The head of a greeting robot nods on two steel pins. This part is the bearing between one pin and the head.

- Head side: a hole of 13 mm in an aluminium ear 1.5 mm thick.
- Pin: 9.8 mm across, over 7.0 mm between a 12 mm collar outside the ear and a clamped washer or lever inside it. The collar's face is 1.7 mm from the ear's outer face.
- Motion: 18 degrees each way, at 30 degrees a second, dry, for years without service.
- Load: up to 105 N radially, from the linkage that tilts the head and from a hand that forces it. Sideways it keeps the ear off the collar.
- It must stay in the ear without glue or screws.
- 4,000 a year, used indoors.

Slow rocking without grease suits acetal on steel. The bush is turned from bar, which holds the press fit and the bore in one clamping.

The body is 13.08 mm across, so it presses into the ear with 0.08 mm. A 1.5 mm ear alone would be a narrow bearing; the bush runs on 3.5 mm past it and is 6.5 mm long in all. A load of 105 N over 9.8 x 6.5 mm makes 1.6 MPa, which is little for acetal.

A flange 16 mm across and 1.5 mm thick lies outside the ear. It takes the side load against the collar with 0.2 mm of gap, and leaves 0.3 mm at the inner end, so clamping the pin's nut can't pinch the head. The bore is turned to 10 mm, 0.2 mm over the pin. The press closes it by about its own 0.08 mm within the ear, which leaves about 0.12 mm of play there, so the pin still turns freely. Chamfers of 0.4 mm lead the bush into the ear and the pin into the bush.

The part in CadQuery (millimetres):

```python
"""Pivot bush. Origin on the flange's face that meets the ear's outer face; z points through the ear into the head."""

import cadquery as cq

PIVOT_D = 10
LEAD_IN = 0.4
BUSH_D = 13
BUSH_FLANGE_D = 16
BUSH_FLANGE_T = 1.5
BUSH_L = 6.5
BUSH_PRESS = 0.08

bush = (
    cq.Workplane("XY")
    .circle(BUSH_FLANGE_D / 2)
    .extrude(-BUSH_FLANGE_T)
    .faces(">Z")
    .workplane()
    .circle((BUSH_D + BUSH_PRESS) / 2)
    .extrude(BUSH_L - BUSH_FLANGE_T)
    .faces(">Z")
    .workplane()
    .hole(PIVOT_D)
    .faces("<Z or >Z")
    .edges()
    .chamfer(LEAD_IN)
)

result = bush
```
